The lid on top of a UV disinfection robot's lamp tower covers a small circuit board and holds the sensors that look for people. Datum: the tower's axis and the top face of its round end plate, 298 mm across.

- Four person sensors, with 18 mm barrels, 27 mm up. They look out 52 degrees to each side of straight ahead and of straight back. Each has a 4 mm round key below its barrel, which must stop it from turning.
- One camera, 14 mm barrel, 14 mm up, straight ahead.
- A bracket on the left and one on the right, with two M3 threads each, 11 mm apart and 42 mm up. The bracket's face is 148 mm from the axis there and leans in by 3 degrees.
- The brackets reach 49 mm up.
- Wiped with disinfectant, which should run off. Stray UV-C.
- 300 a year, with little money for tools.

At 300 a year and with cheap tools, a round lid of this size is best vacuum formed: ABS, 2.5 mm, painted against disinfectant and stray light. The wall leans in by 3 degrees, which frees it from the tool and fits the brackets.

The rim is 306 mm across. It leaves 1.3 mm round the end plate and hangs 3 mm below its top face, so no open joint shows. All heights on the cap are therefore 3 mm more than above the plate: camera 17, sensors 30, screws 45 mm.

The top slopes by 7 degrees, from 90 mm high at the rear, so liquid runs off. A 45 degree bevel runs round it and stays above the sensor holes.

Each sensor hole is 18 mm with a 4 mm notch at its lower edge for the key. The holes are drilled after forming, square to the wall. A slit 2 mm wide and 36 mm high runs up each side below the screws.

CAD program (FreeCAD, mm):

```python
"""Cap. It is built with its rim at z = 0, which is 3 below the end plate's top face, and its front toward -x. CAP_TOP and the names that end in _Z are heights above the floor."""

import math

import FreeCAD as App
import Part
from FreeCAD import Vector

SIDES = (-1, 1)  # left, right


def tan(angle):
    return math.tan(math.radians(angle))


def cos(angle):
    return math.cos(math.radians(angle))


def sin(angle):
    return math.sin(math.radians(angle))


def polar(r, angle):
    return r * cos(angle), r * sin(angle)


def pos(x, y, z=0):
    return App.Placement(Vector(x, y, z), App.Rotation())


WALL_SCATTER = 0.1
PAINT_T = 0.06
CAP_Z, CAP_TOP, CAP_R, CAP_WALL, CAP_DRAFT, CAP_SLANT = 1620, 1710, 153, 2.5, 3, 7
EYE_Z, EYE_D = 1637, 14  # cap camera
SENSOR_Z = 1650
SENSOR_D = 18
SENSOR_ANGLES = (52, 128, 232, 308)
SENSOR_KEY = 4
CAP_SCREW_Z, CAP_SCREW_X, CAP_SEAM = 1665, 5.5, (2, 36)  # a pair of screws on each side, over a seam of that width and height
CAP_BEVEL, CAP_FLAT = 24, (127, 140)  # a quarter of the depth that the bevel is drawn to, before the cap's side trims it; half axes of the top
CLEAR = {3: 3.4, 4: 4.5, 5: 5.5, 6: 6.6, 8: 9}
CAP_SIDES = (270, 90)


def cap_body(inset=0):
    top = Vector(0, 0, CAP_TOP - CAP_Z - CAP_FLAT[0] * sin(CAP_SLANT))
    along = Vector(cos(CAP_SLANT), 0, sin(CAP_SLANT))
    normal = Vector(-sin(CAP_SLANT), 0, cos(CAP_SLANT))
    sections = []
    for down in (4 * CAP_BEVEL, inset):
        rx, ry = (r + down - inset / cos(45) for r in CAP_FLAT)
        center = top - normal * down
        ellipse = Part.Ellipse(center + Vector(0, ry, 0), center - along * rx, center)
        sections.append(Part.Wire([ellipse.toShape()]))
    body = Part.makeLoft(sections, True, True)
    foot = CAP_R - inset
    side = Part.makeCone(foot, foot - 100 * tan(CAP_DRAFT), 100)
    side.rotate(Vector(0, 0, 0), Vector(0, 0, 1), 90)
    body = body.common(side)
    return body.makeFillet(8 - inset, [e for e in body.Edges if e.Length > 100 and e.CenterOfMass.z > 10])


def cap_wall(angle, z):
    """The plane that touches the cap's side."""
    turn = App.Rotation(Vector(0, 0, 1), angle + 90) * App.Rotation(Vector(1, 0, 0), 90 - CAP_DRAFT)
    return App.Placement(Vector(*polar(CAP_R - (z - CAP_Z) * tan(CAP_DRAFT), angle), z), turn)


def cap_screws():
    return [cap_wall(angle, CAP_SCREW_Z) * pos(s * CAP_SCREW_X, 0, WALL_SCATTER + PAINT_T) for angle in CAP_SIDES for s in SIDES]


def cap_holes():
    """Places and diameters, in the cap's own frame."""
    keyholes = [(cap_wall(angle, SENSOR_Z) * pos(0, y), d) for y, d in ((-SENSOR_D / 2, SENSOR_KEY), (0, SENSOR_D)) for angle in SENSOR_ANGLES]
    found = [(cap_wall(180, EYE_Z), EYE_D), *keyholes, *((place, CLEAR[3]) for place in cap_screws())]
    return [(pos(0, 0, -CAP_Z) * place, d) for place, d in found]


cap = cap_body().cut(cap_body(CAP_WALL))
for place, d in cap_holes():
    hole = Part.makeCylinder(d / 2, 4 * CAP_WALL, Vector(0, 0, -2 * CAP_WALL))
    cap = cap.cut(hole.transformed(place.toMatrix()))

# seam slots, open at the rim and round at the top
r, height = CAP_SEAM[0] / 2, CAP_SEAM[1]
y = -(CAP_R + 1)
a, b = Vector(-r, y, -height), Vector(r, y, -height)
c, d = Vector(r, y, height - r), Vector(-r, y, height - r)
seam = Part.Wire([
    Part.LineSegment(a, b).toShape(),
    Part.LineSegment(b, c).toShape(),
    Part.Arc(c, Vector(0, y, height), d).toShape(),
    Part.LineSegment(d, a).toShape(),
])
cap = cap.cut(Part.Face(seam).extrude(Vector(0, 2 * (CAP_R + 1), 0)))

result = cap
Part.show(result)
```
